- One stands outside each 3 mm side wall of a sanding head and carries an end of the wheel shaft.
- Datum: shaft axis; x rearward, z up; mm.
- Bearing housing: 110 spigot, 150 flange, M8 screws at x ±46, z ±46, reaching in 18.
- Wall: M8 screws from inside at (-50, -77), (-50, 104), (100, -77), (100, 104) and (180, 0), reaching in 19.
- Motor mount: M10 screws at x 223 and 303, z -103 and 113, adjustable by 6 along x.
- Front panel, its back at x -76: M6 screws at z -102, -35, 32 and 99, 10 outside the wall.
- The wall spans z -122 to 135.
- Peak load: 4.2 kN rearward at the bearing.
- Needed: 120 a year, for left and right.

The wall is too thin to locate a bearing, so this plate does it and spreads 4.2 kN over five wall screws, about 850 N each.

It is 20 mm of 6061, 396 x 250 mm. That thickness gives the M8 screws more than two diameters of thread. It also leaves 7 mm on either side of the M6 threads in the front edge. Pressure in the housing's bore is only 4,200 / (110 x 20) = 1.9 MPa.

A laser cuts the outline. The 110 mm seat and the four motor slots are then milled in one set-up, because shaft and motor must stay parallel for the belt. The slots are 11 mm wide and let the motor move 6 mm.

All face holes go right through, and the edge threads lie at mid thickness. The same part therefore fits left and right.

The part in FreeCAD (millimetres):

```python
"""Bearing plate. The origin is 190 behind the shaft axis and 122 below it, at mid thickness."""

import math
import FreeCAD as App
import Part
from FreeCAD import Vector

X, Y = Vector(1, 0, 0), Vector(0, 1, 0)
PITCH = {3: 0.5, 4: 0.7, 5: 0.8, 6: 1, 8: 1.25, 10: 1.5, 12: 1.75, 16: 2, 20: 2.5}  # ISO coarse threads
CLEAR = {3: 3.4, 4: 4.5, 5: 5.5, 6: 6.6, 8: 9, 10: 11, 12: 13.5, 16: 17.5}
TAP_DRILL = {3: 2.5, 4: 3.3, 5: 4.2, 6: 5, 8: 6.8, 10: 8.5, 12: 10.2, 16: 14, 20: 17.5}
POINT = 0.3  # length of a drill's point, in diameters


def circle_of(count, radius, start=0):
    return [(radius * math.cos(math.radians(start + 360 * k / count)), radius * math.sin(math.radians(start + 360 * k / count))) for k in range(count)]


def corners(a, b, centre=(0, 0)):
    return [(centre[0] + i * a, centre[1] + j * b) for i in (-1, 1) for j in (-1, 1)]


def on_y(y, points):
    return [Vector(a, y, b) for a, b in points]


def slot(point, separation, width, depth):
    """A slot along X, cut along Y from its centre point."""
    a, r = separation / 2, width / 2
    edges = [
        Part.LineSegment(point + Vector(-a, 0, -r), point + Vector(a, 0, -r)).toShape(),
        Part.Arc(point + Vector(a, 0, -r), point + Vector(a + r, 0, 0), point + Vector(a, 0, r)).toShape(),
        Part.LineSegment(point + Vector(a, 0, r), point + Vector(-a, 0, r)).toShape(),
        Part.Arc(point + Vector(-a, 0, r), point + Vector(-a - r, 0, 0), point + Vector(-a, 0, -r)).toShape(),
    ]
    return Part.Face(Part.Wire(edges)).extrude(Y * depth)


def drilled(points, way, d, depth):
    return [Part.makeCylinder(d / 2, depth, p, way) for p in points]


def tapped(points, way, d, depth):
    """Blind threads, with the tap drill three pitches deeper."""
    core, floor = TAP_DRILL[d], depth + 3 * PITCH[d]
    tools = []
    for p in points:
        thread = Part.makeCylinder(d / 2, depth, p, way)
        drill = Part.makeCylinder(core / 2, floor - depth, p + way * depth, way)
        tip = Part.makeCone(core / 2, 0, POINT * core, p + way * floor, way)
        tools.append(thread.multiFuse([drill, tip]))
    return tools


TRAY_FRONT = -266
TRAY_W = 382
SHAFT_X = -190
SHAFT_Z = 122
CHEEK_T, CHEEK_REAR, CHEEK_LOW, CHEEK_HIGH = 20, 130, 3, 253
CHEEK_Y = TRAY_W / 2 + CHEEK_T
CHEEK_HOLES = [(-240, 45), (-240, 226), (-90, 45), (-90, 226), (-10, SHAFT_Z)]
FRONT_HOLES = [(s * (CHEEK_Y - CHEEK_T / 2), 20 + 67 * k) for s in (-1, 1) for k in range(4)]
HOUSING_D = 110
HOUSING_HOLES = circle_of(4, 65, 45)
MOTOR_X = 73
MOTOR_Z = 127
SPACER_Z = 108
SLOT = 6
MOUNT_HOLES = corners(40, SPACER_Z)


def mount_holes():
    return [(MOTOR_X + a, MOTOR_Z + b) for a, b in MOUNT_HOLES]


plate = Part.makeBox(CHEEK_REAR - TRAY_FRONT, CHEEK_T, CHEEK_HIGH - CHEEK_LOW, Vector(TRAY_FRONT, -CHEEK_T / 2, CHEEK_LOW))
rear_corners = [e for e in plate.Edges if abs(e.CenterOfMass.x - CHEEK_REAR) < 0.01 and abs(e.Length - CHEEK_T) < 0.01]
plate = plate.makeFillet(6, rear_corners)

tools = [slot(p, SLOT, CLEAR[10], CHEEK_T) for p in on_y(-CHEEK_T / 2, mount_holes())]
tools.append(Part.makeCylinder(HOUSING_D / 2, 2 * CHEEK_T, Vector(SHAFT_X, -CHEEK_T, SHAFT_Z), Y))
tools += drilled(on_y(-CHEEK_T / 2, [*CHEEK_HOLES, *[(SHAFT_X + a, SHAFT_Z + b) for a, b in HOUSING_HOLES]]), Y, 8, CHEEK_T)
tools += tapped([Vector(TRAY_FRONT, 0, z) for y, z in FRONT_HOLES if y > 0], X, 6, 12)

result = plate.cut(tools).removeSplitter()
Part.show(result)
```
